Needed: the undriven end of a litter rotor, joining its tube to a bearing. 40 a year.

All positions are from the tube's end face, outward positive.

- Tube: stainless, 38.1 outside, 34.1 bore. The nearest cross hole inside it begins at −12.9 and must stay free, since a tine passes through.
- A side plate fills 7.0 to 11.8, with an opening 34 high.
- The flange bearing sits on the plate's outer face. Its inner ring has a 20 mm bore, runs from 13.8 to 44.8, and grips with a set screw near its outer end. The rotor must be located endways against this ring.
- Load: up to 320 N across the axis at 200 rpm, no torque.
- Works in wet, salty sand.
- The joint to the tube is permanent and must not work loose.

Salt water and a permanent joint to a stainless tube settle the material: 304, which welds to the tube without a mixed-metal joint. The stub is turned from 35 mm bar in two chuckings.

A plug of 33.9 enters the 34.1 bore by 10, which stops 2.9 short of the tine's hole. It stands 3 out of the tube, and that ring is the land for the weld.

Then comes a 28 mm neck, which passes the 34 mm opening with 3 all round. It ends at 13.8, so its shoulder meets the bearing's inner ring and locates the rotor. The journal is 19.98 across and 34 long, 3 more than the ring, with a chamfer to lead it in.

Strength is no issue. 320 N at about 15 from the shoulder gives 5 N·m, or 6 MPa in the journal. The bearing's bore sets its size.

CAD program (FreeCAD, mm):

```python
"""Idle stub."""

import FreeCAD as App
import Part
from FreeCAD import Vector

PLATE = 4.76
HEAD_X = 325
HEAD_OUT = HEAD_X + PLATE
ROTOR_D, ROTOR_WALL, ROTOR_HALF, PLUG = 38.1, 2, 318, 10
FLANGE_HIGH = 33


def turned(profile):
    """Revolves (radius, height) points about the z axis."""
    points = [Vector(r, 0, z) for r, z in profile]
    face = Part.Face(Part.makePolygon(points + points[:1]))
    return face.revolve(Vector(0, 0, 0), Vector(0, 0, 1), 360)


def rotor_stub(tip):
    """A plug for the tube's end with a journal for a UCFL204; z is the distance from the rotor's middle, and the tube's end face lies at z = 318."""
    plug = ROTOR_D / 2 - ROTOR_WALL - 0.1
    return turned([
        (0, ROTOR_HALF - PLUG),
        (plug - 1, ROTOR_HALF - PLUG),
        (plug, ROTOR_HALF - PLUG + 1),
        (plug, ROTOR_HALF + 3),
        (14, ROTOR_HALF + 3),
        (14, HEAD_OUT + 2),
        (9.99, HEAD_OUT + 2),
        (9.99, tip - 1),
        (9, tip),
        (0, tip),
    ])


JOURNAL_TIP = HEAD_OUT + FLANGE_HIGH + 3

result = rotor_stub(JOURNAL_TIP)
Part.show(result)
```
